Two halves, of which this is one, clamp the end of an 18 mm rail square to a 25 mm leg on a drone, without drilling either tube. The two tubes' axes cross at the datum and lie in the plane where the halves meet; the rail begins 14 mm from the datum, and may push with 63 N square to that plane. The clamp works outdoors in rain and ash, and 800 halves a year are needed.

A light clamp with two crossing bores would be slow to mill 800 times a year, so it is moulded in glass-filled nylon, which is stiff and does not corrode.

- The half is symmetrical about the rail's axis. Turned over, a second copy is the other half, so one mould serves both.
- Each half stops 0.3 mm short of the middle plane. The 0.6 mm gap lets the screws squeeze the tubes before the halves touch.
- It holds 44 mm of the leg and reaches 46 mm along the rail, so 32 mm of the rail is gripped.
- Walls and flange are all 3 mm, for even cooling.
- Three holes for M3 screws stand round the crossing: one in each corner between leg and rail, one beyond the leg. The push tries to part the halves there.
- Both half bores face the parting plane, so the mould needs no slides. The end faces round the bores are up to 15 mm high and would drag in the mould if they stood upright, so they lean inward by 1°, which at the top takes 0.3 mm off both ends along the leg and 0.2 mm off the end along the rail.

CAD program (OpenSCAD, mm):

```openscad
// Tee half.

$fn = 96;

LEG_D = 25;
RAIL_D = 18;
TEE_WALL = 3;
TEE_GAP = 0.3;
TEE_SCREWS = [[-16.5, 20.5], [16.5, 20.5], [0, -20]];
TEE_DRAFT = 0.0175;  // the slope of 1 degree
SCREW_D = 3.4;
TEE_X = 22;  // from the middle to each end of the leg's sleeve
TEE_Y = 46;  // to the end of the rail's sleeve
eps = 0.01;

function both_sides(half) = [
    each half,
    for (i = [len(half) - 1 : -1 : 0])
        let (p = half[i])
        len(p) == 3 ? [-p[0], p[1], p[2]] : [-p[0], p[1]]
];

function xy(p) = [p[0], p[1]];
function unit(v) = v / norm(v);

// The arc that rounds corner p, between its neighbours a and b, counterclockwise.
function arc(a, p, b, r, steps = 24) =
    let (
        u = unit(a - p),
        v = unit(b - p),
        half = acos(u * v) / 2,
        centre = p + unit(u + v) * r / sin(half),
        start = atan2(u[0], -u[1]),
        sweep = 180 - 2 * half
    )
    [for (i = [0 : steps])
        let (t = start + sweep * i / steps)
        centre + r * [cos(t), sin(t)]];

// A polygon; a corner with a third number is rounded by it.
module outline(points) {
    n = len(points);
    polygon([
        for (i = [0 : n - 1])
            let (p = points[i])
            each len(p) == 3
                ? arc(xy(points[(i + n - 1) % n]), xy(p), xy(points[(i + 1) % n]), p[2])
                : [p]
    ]);
}

module leg(d, length) {
    rotate([0, 90, 0])
        cylinder(d = d, h = length, center = true);
}

module rail(d, length) {
    rotate([-90, 0, 0])
        cylinder(d = d, h = length);
}

// All above the gap; the ends lean inward, to leave the mould.
module mould(height = 20) {
    x = TEE_X - TEE_DRAFT * TEE_GAP;
    y = TEE_Y - TEE_DRAFT * TEE_GAP;
    lean = TEE_DRAFT * height;
    translate([0, 0, TEE_GAP])
        linear_extrude(height, scale = [(x - lean) / x, (y - lean) / y])
            square([2 * x, 2 * y], center = true);
}

module tee() {
    difference() {
        intersection() {
            union() {
                linear_extrude(TEE_GAP + TEE_WALL)
                    outline(both_sides([
                        [8, -25, 3],
                        [TEE_X, -14],
                        [TEE_X, 25, 3],
                        [RAIL_D / 2 + TEE_WALL + 0.5, 34],
                        [RAIL_D / 2 + TEE_WALL + 0.5, TEE_Y]
                    ]));
                leg(LEG_D + 2 * TEE_WALL, 2 * TEE_X);
                rail(RAIL_D + 2 * TEE_WALL, TEE_Y);
            }
            mould();
        }
        leg(LEG_D, 60);
        rail(RAIL_D, 60);
        for (p = TEE_SCREWS)
            translate(p)
                cylinder(d = SCREW_D, h = TEE_GAP + TEE_WALL + eps);
    }
}

tee();
```
